- Bottom and both ends of a hand-control box, screwed up into a channel-shaped lid.
- Datum: middle of the underside; x along the box, z up.
- Lid: 92 mm long, 54 mm wide inside, inner face at z = 22. It is open at both ends, which this part must close.
- Four M2 countersunk screws come down through the lid at (±43, ±19) and reach 4 mm below z = 22.
- Joystick modules hang from the lid; under it they stay within x = ±35.5, the swing of their caps included. Their lowest screw heads are at z = 6.8.
- A nut under the lid reaches out to x = −39.8.
- Hand-held, dry; opened now and then for repair.
- 1,000 a year.

The ends have two jobs: they close the lid and they take its screws. An M2 thread at x = ±43 needs metal on both sides, while the nut inside the lid allows no wall nearer the middle than 39.8 mm. A 5.5 mm wall, from 40.5 to 46 mm, fits between. It leaves 1.5 mm inside the thread and 2 mm outside.

With a 3 mm floor the shape is a plain channel, 92 × 22 mm outside. It is sawn from extruded 6063-T6 in 53.4 mm lengths, which slide into the 54 mm lid with 0.3 mm each side. The floor stays 3.8 mm below the joysticks' screws.

The threads are tapped straight into the walls, 6 mm deep in holes drilled to 7.5 mm. The screws engage 4 mm, twice their diameter, so no nuts or inserts are needed.

The part in CadQuery (millimetres):

```python
"""Box tray."""

import cadquery as cq

BOX_L = 92
BOX_W = 58
BOX_H = 24
LID_T = 2
TRAY_WALL, TRAY_FLOOR = 5.5, 3
LID_SCREWS = [(a * 43, b * 19) for a in (-1, 1) for b in (-1, 1)]
LID_TAP_DEPTH = 6
LID_DRILL_DEPTH = 7.5
ON_FACE = (True, True, False)


def rounds(spots, d, z0, z1):
    return cq.Workplane("XY", origin=(0, 0, z0)).pushPoints(spots).circle(d / 2).extrude(z1 - z0)


TRAY_L = BOX_W - 2 * LID_T - 0.6

channel = (
    cq.Workplane("XY", origin=(0, 0, TRAY_FLOOR))
    .box(BOX_L - 2 * TRAY_WALL, TRAY_L + 2, BOX_H, centered=ON_FACE)
)

tray = (
    cq.Workplane("XY")
    .box(BOX_L, TRAY_L, BOX_H - LID_T, centered=ON_FACE)
    .cut(channel)
    .cut(rounds(LID_SCREWS, 2, BOX_H - LID_T - LID_TAP_DEPTH, BOX_H - LID_T))  # tapped M2
    .cut(rounds(LID_SCREWS, 1.6, BOX_H - LID_T - LID_DRILL_DEPTH, BOX_H - LID_T))
)

result = tray
```
